This hub joins a robot's forearm tube to its roll reducer and turns in a crossed-roller bearing. z runs forward from the bearing's rear face.

Behind z = 0 a spacer leads to the reducer's output, which has eight M5 threads on a 58 mm circle. The spacer supports the bearing's inner ring: 70 mm bore, z = 0 to 13, width with some tolerance. A lip seal for a 75 mm shaft sits at z = 16 to 22, in a fixed cap that ends at z = 23. The tube's flange, 122 mm across with a 46 mm pilot bore, meets the hub at z = 40. Its eight holes for M6 countersunk screws lie on a 104 mm circle, with a 6 mm dowel hole on the same circle, midway between two of them. Wrist cables pass the middle in a 27 mm sleeve.

Loads: 460 N m of tilt and 98 N m of torque at the peak, through ±180°. The tube must go back at the same angle after service, and the axis's zero must be marked. Weight on the forearm costs payload. 300 a year.

Tilt and weight decide this piece. The inner ring must be clamped with 4 × 460 / 0.0725 = 25 kN. Eight M5 screws at 6 N m, through the hub into the reducer, give about 48 kN. Friction then passes some 7 kN, against the 98 / 0.029 = 3.4 kN that the torque asks.

The step from the 70 mm journal to the 75 mm seal track presses the ring, at about 106 MPa. 7075-T6 stands that and is light. The journal stops 0.5 mm short of the spacer, so the ring is always nipped.

Journal and seal track are turned in one chucking, so the seal runs true to the bearing. Bare 7075-T6, though, has only about 150 HB, where a lip seal asks for some 45 HRC: dust under the lip would groove it. So the track is turned 0.05 mm under size, hard-anodised 0.05 mm thick, half of which grows outward and brings it back to 75 mm, and polished to Ra 0.2 to 0.8. The coat's 400 HV or so, about 41 HRC, is enough for a lip that rubs at under 0.2 m/s. All the rest of the hub is masked: the coat would swell the 45.96 mm pilot to 46.01 mm, too big for the tube, and tighten the dowel hole and the threads.

The flange, 124 mm across and 16 mm thick, starts at z = 24, 1 mm clear of the cap. It has eight M6 threads for the tube, a 46 mm pilot, a dowel hole that fixes the angle, and a V-groove for the zero.

The model, in build123d:

```python
"""Roll hub. z runs forward as in the brief, but from the elbow's axis: the bearing's rear face lies at z = 195."""

import math
from typing import NamedTuple
from build123d import *

LEAD_IN = 0.5
SLIP = 0.04
TIGHT = 0.02
ZERO_DEPTH = 0.7
PITCH = {3: 0.5, 4: 0.7, 5: 0.8, 6: 1, 8: 1.25, 10: 1.5, 12: 1.75}
TAP_DRILL = {3: 2.5, 4: 3.3, 5: 4.2, 6: 5, 8: 6.8, 10: 8.5, 12: 10.2}
CLEARANCE = {3: 3.4, 4: 4.5, 5: 5.5, 6: 6.6, 8: 9, 10: 11, 12: 13.5}
COUNTERBORE = {3: 6.5, 4: 8, 5: 9.5, 6: 11, 8: 15, 10: 18, 12: 24}
SUNK_HEAD, DRILL_POINT = 2.24, 140  # ISO 10642 head over its thread; carbide drills


def way(side):
    return Vector(*(float(side[0] + "1") * (side[1] == axis) for axis in "XYZ"))


def point(side, at, u=0, v=0):
    """A point at that level along the side's axis; u and v are the other two coordinates, in the order x, y, z."""
    return Vector({"X": (at, u, v), "Y": (u, at, v), "Z": (u, v, at)}[side[-1]])


def seat(side, at=0, u=0, v=0):
    """A place on a face, with z pointing out to that side."""
    return Plane(point(side, at, u, v), (0, 1, 0) if side[1] == "X" else (1, 0, 0), way(side)).location


def polar(radius, angle, u=0, v=0):
    return u + radius * math.cos(math.radians(angle)), v + radius * math.sin(math.radians(angle))


def bolt_circle(across, count, start=0, centre=(0, 0)):
    return [polar(across / 2, start + 360 * k / count, *centre) for k in range(count)]


def grid(us, vs):
    return [(u, v) for u in us for v in vs]


def eased(corners):
    """Each corner (u, v, size) as the points of its round (size over 0) or its chamfer (under 0)."""
    runs = []
    for before, corner, after in zip(corners[-1:] + corners[:-1], corners, corners[1:] + corners[:1]):
        p, size = Vector(corner[:2]), sum(corner[2:])
        back, on = (Vector(before[:2]) - p).normalized(), (Vector(after[:2]) - p).normalized()
        if size > 0:
            half = math.radians(back.get_angle(on)) / 2
            reach = size / math.tan(half)
            runs.append([p + back * reach, p + (back + on).normalized() * (size / math.sin(half) - size), p + on * reach])
        else:
            runs.append([p - back * size, p - on * size] if size else [p])
    return runs


def anticlockwise(corners):
    area = sum(a[0] * b[1] - a[1] * b[0] for a, b in zip(corners, corners[1:] + corners[:1]))
    return corners if area > 0 else corners[::-1]


def outline(corners):
    runs = eased(anticlockwise(corners))
    with BuildSketch() as shape:
        with BuildLine():
            for run, following in zip(runs, runs[1:] + runs[:1]):
                if len(run) > 1:
                    (ThreePointArc if len(run) == 3 else Line)(*run)
                if (run[-1] - following[0]).length > 1e-5:
                    Line(run[-1], following[0])
        make_face()
    return shape.sketch


def radii(profile):
    return [(d / 2, *rest) for d, *rest in profile]


def prism(corners, side, start, end, draft=0, edge=0):
    """An outline drawn out toward that side, with draft, and the edge of its far end rounded."""
    place = seat(side, start)
    flip = Plane(place).y_dir.dot(point(side, 0, 0, 1))
    with BuildPart() as shape:
        extrude(outline([(u, v * flip, *r) for u, v, *r in corners]), abs(end - start), taper=draft)
        if edge:
            fillet(shape.edges().group_by(Axis.Z)[-1], edge)
    return place * shape.part


def turned(profile):
    """A profile of (diameter, z, round or chamfer) corners, revolved about z."""
    with BuildPart() as shape:
        revolve(Plane.XZ * outline(radii(profile)), Axis.Z)
    return shape.part


class Holes(NamedTuple):
    """Holes drilled from one side: plain, tapped, reamed or sunk; recess is a counterbore's depth, fine a fine thread's pitch."""
    side: str
    at: float
    spots: list
    size: float
    depth: float
    kind: str = "plain"
    recess: float = 0
    frames: tuple = (Location(),)
    fine: float = 0

    @property
    def drill(self):
        if self.fine:
            return self.size - self.fine
        return round(self.size - 0.2, 1) if self.kind == "reamed" else (TAP_DRILL if self.kind == "tapped" else CLEARANCE)[self.size]

    @property
    def drilled(self):
        return self.depth + (3 * (self.fine or PITCH[self.size]) if self.kind == "tapped" else self.kind == "reamed")

    def seats(self, grip=0):
        return [frame * seat(self.side, self.at, *spot) * Pos(0, 0, grip) for frame in self.frames for spot in self.spots]

    def cutters(self):
        if self.kind in ("tapped", "reamed"):
            mouth = [(self.size, 0), (self.size, -self.depth), (self.drill, -self.depth)]
        elif self.kind == "sunk":
            mouth = [(SUNK_HEAD * self.size, 0), (self.drill, (self.drill - SUNK_HEAD * self.size) / 2)]
        elif self.recess:
            mouth = [(COUNTERBORE[self.size], 0), (COUNTERBORE[self.size], -self.recess), (self.drill, -self.recess)]
        else:
            mouth = [(self.drill, 0)]
        tip = self.drilled + self.drill / 2 / math.tan(math.radians(DRILL_POINT / 2))
        hole = turned([(0, 0.5), (mouth[0][0], 0.5), *mouth, (self.drill, -self.drilled), (0, -tip)])
        return [place * hole for place in self.seats()]


class ZeroLine(NamedTuple):
    """A V-groove across the face at that level, which runs out at both ends."""
    side: str
    at: float
    ends: list

    def cutters(self):
        start, end = (point(self.side, self.at, *spot) for spot in self.ends)
        vee = [(0, -ZERO_DEPTH), (3, 3 - ZERO_DEPTH), (-3, 3 - ZERO_DEPTH)]
        return [Plane(start, end - start, way(self.side)).location * prism(vee, "+X", 0, (end - start).length)]


def machine(*features):
    for feature in features:
        add(feature.cutters(), mode=Mode.SUBTRACT)


class Reducer(NamedTuple):
    """A reducer along z: diameters, and levels along its joint's axis."""
    flange_d: int
    flange: tuple
    pilot_d: int
    case: tuple
    output_d: int
    output: tuple
    circle: int
    bolts: int
    bolt: int
    output_circle: int
    output_bolts: int
    output_bolt: int
    ratio: float

    @property
    def grip(self):
        return self.flange[1] - self.flange[0]

    def case_spots(self, centre=(0, 0)):
        return bolt_circle(self.circle, self.bolts, 180 / self.bolts, centre)

    def output_spots(self, centre=(0, 0)):
        return bolt_circle(self.output_circle, self.output_bolts, 180 / self.output_bolts, centre)

    def dowel_spot(self, centre=(0, 0)):
        return [polar(self.output_circle / 2, 0, *centre)]


REDUCER_4 = Reducer(110, (160, 178), 90, (152, 190), 76, (166, 191), 102, 12, 4, 58, 8, 5, 50)  # hollow strain wave, size 25
BEARINGS = {"RB7013": (70, 100, 13), "6809": (45, 58, 7), "6901": (12, 24, 6)}  # bore, outside, width
ROLL_SEAL = (75, 90, 6)  # its track on the hub is drawn as finished: turned to 74.95, hard-anodised 0.05 thick and polished, the rest masked
DOWEL = (6, 16)
DOWEL_GRIP = -0.015


def dowel_holes(side, at, spots, fit, pin=DOWEL):
    d, length = pin
    return Holes(side, at, spots, d + fit, length / 2 + (fit > 0), "reamed")


ROLL_RING_END = 218
ROLL_HUB_D = 124
ROLL_HUB_END = 235
TUBE_PILOT_D = 46
TUBE_SPOTS = bolt_circle(104, 8, 22.5)
ROLL_DOWEL = [(52, 0)]
ROLL_BEARING_AT = 195
PRESSER_GAP = 0.5
ROLL_JOURNAL_END = ROLL_BEARING_AT + PRESSER_GAP
ROLL_BEARING_END = ROLL_BEARING_AT + BEARINGS["RB7013"][2]
SLEEVE_D = 27
ROLL_JOURNAL_D = BEARINGS["RB7013"][0] - TIGHT
ROLL_HUB = [(SLEEVE_D, ROLL_JOURNAL_END, -LEAD_IN), (ROLL_JOURNAL_D, ROLL_JOURNAL_END, -1), (ROLL_JOURNAL_D, ROLL_BEARING_END), (ROLL_SEAL[0], ROLL_BEARING_END, -LEAD_IN), (ROLL_SEAL[0], ROLL_RING_END + 1),
            (ROLL_HUB_D, ROLL_RING_END + 1, -LEAD_IN), (ROLL_HUB_D, ROLL_HUB_END, -1), (TUBE_PILOT_D - SLIP, ROLL_HUB_END), (TUBE_PILOT_D - SLIP, ROLL_HUB_END + 4, -LEAD_IN), (SLEEVE_D, ROLL_HUB_END + 4, -LEAD_IN)]
ROLL_HUB_HOLES = Holes("+Z", ROLL_HUB_END, REDUCER_4.output_spots(), REDUCER_4.output_bolt, ROLL_HUB_END - ROLL_BEARING_AT + 1, recess=8)
ROLL_HUB_ZERO = ZeroLine("+X", ROLL_HUB_D / 2, grid([0], (ROLL_RING_END - 1, ROLL_HUB_END + 2)))
TUBE_THREADS = Holes("+Z", ROLL_HUB_END, TUBE_SPOTS, 6, ROLL_HUB_END - ROLL_RING_END + 1, "tapped")
ROLL_HUB_DOWEL = dowel_holes("+Z", ROLL_HUB_END, ROLL_DOWEL, DOWEL_GRIP)


def turned_piece(profile, *features):
    with BuildPart() as piece:
        revolve(Plane.XZ * outline(radii(profile)), Axis.Z)
        machine(*features)
    return piece.part


result = turned_piece(ROLL_HUB, ROLL_HUB_HOLES, TUBE_THREADS, ROLL_HUB_DOWEL, ROLL_HUB_ZERO)
```
